Rain and hose water must stay out of a robot's hull where its flat lid lies on top.
- The hull is 305 × 458 mm outside. Its flanges turn inward, 28 mm wide along the long sides and 20 mm at the ends, and their outer edges are bends of 3 mm radius.
- Hard stops hold the lid 3.3 mm above the flanges. They are 13 mm across and stand at x ±138, y ±190 from the hull's middle.
- Nuts under the lid, 7.9 mm across and 2 mm deep, sit at x ±138, y -120, 0 and 120.
- The lid comes off for service many times, held by just four M4 screws, and must seal again each time.
- Air from -10 to 50 °C.
- 150 a year.

With only four small screws, the seal must be soft. I take closed-cell EPDM foam, which doesn't soak up water and stays elastic in this range. At 5 mm thick it is squeezed by a third in the 3.3 mm gap; the stops set that, not the screws' torque.

It is one closed frame cut flat from sheet, so there is no joint to leak. The outside is 299 × 452 mm, which starts 3 mm in from the hull's edge, where the bend ends and the flange is flat. The inside follows the flanges' inner edges, so the strip is 25 mm wide at the sides and 17 mm at the ends.

Ten round holes of 14 mm clear the four stops and the six nuts. Outside each hole 4.5 mm of foam remains, so the seal runs on unbroken. The frame is glued to the flange and stays there when the lid is lifted.

The model, in CadQuery:

```python
"""Lid gasket. Closed-cell EPDM foam, squeezed by a third"""

import cadquery as cq

hull_w = 305
hull_l = 458
side_flange = 28
end_flange = 20
gasket_t = 5
gasket_inset = 3
rail_x = 138
rail_screw_ys = (-120, 0, 120)
lid_screw_ys = (-190, 190)
boss_head = 13
rail_screw_at, lid_screw_at = ([(way * rail_x, y) for way in (1, -1) for y in ys] for ys in (rail_screw_ys, lid_screw_ys))

opening = (
    cq.Workplane("XY")
    .rect(hull_w - 2 * side_flange, hull_l - 2 * end_flange)
    .extrude(gasket_t)
    .edges("|Z")
    .fillet(4)
)

gasket = (
    cq.Workplane("XY")
    .rect(hull_w - 2 * gasket_inset, hull_l - 2 * gasket_inset)
    .extrude(gasket_t)
    .edges("|Z")
    .fillet(4)
    .cut(opening)
    .faces(">Z")
    .workplane(origin=(0, 0, 0))
    .pushPoints(rail_screw_at + lid_screw_at)
    .hole(boss_head + 1)
)

result = gasket
```
